An engine starter's glass-filled nylon housing stands on three feet, and each foot needs a piece that keeps its M5 screw tight. The foot is 3.5 mm thick, measured up from the engine's face, with a 7.96 mm hole through it. Above it is a round well 11 mm across, in which the screw's 8.5 mm head lies. The screw clamps with 3 kN, the joint reaches 85 °C, and the nylon would creep under that load. The piece must stay in the foot when the starter is off the engine. With three to a starter, 150,000 are used each year.

The clamping force should run through metal from the screw's head to the engine. I use a steel sleeve whose shank is exactly as long as the foot is thick, 3.5 mm, so its end meets the engine's face.

The shank is 8 mm across, 0.04 mm over the hole, and knurled, so it presses in and stays. A 0.4 mm chamfer leads it in. The hole is 5.5 mm, the normal clearance for M5. The smallest bearing face, inside the chamfer, is 17 mm²: 3,000 / 17 = 177 MPa, which cold-headed C10C carries.

A flange of 10.4 × 1.2 mm takes the screw's head, holds the foot down and still drops into the 11 mm well. At 150,000 a year the sleeve is cold headed and pierced, with no undercut, then zinc plated.

CAD program (OpenSCAD, mm):

```openscad
// Foot liner.

$fn = 96;

FOOT = 3.5;  // the floor of each screw well
SCREW_HOLE = 5.5;
LINER_D = 8;
LINER_FLANGE_D = 10.4;
LINER_FLANGE_T = 1.2;
LINER_LEAD = 0.4;

eps = 0.01;

module foot_liner() {
    difference() {
        rotate_extrude()
            polygon([
                [0, 0],
                [LINER_D / 2 - LINER_LEAD, 0],
                [LINER_D / 2, LINER_LEAD],  // knurled, but drawn smooth
                [LINER_D / 2, FOOT],
                [LINER_FLANGE_D / 2, FOOT],
                [LINER_FLANGE_D / 2, FOOT + LINER_FLANGE_T],
                [0, FOOT + LINER_FLANGE_T]
            ]);
        translate([0, 0, -eps])
            cylinder(d = SCREW_HOLE, h = FOOT + LINER_FLANGE_T + 2 * eps);
    }
}

foot_liner();
```
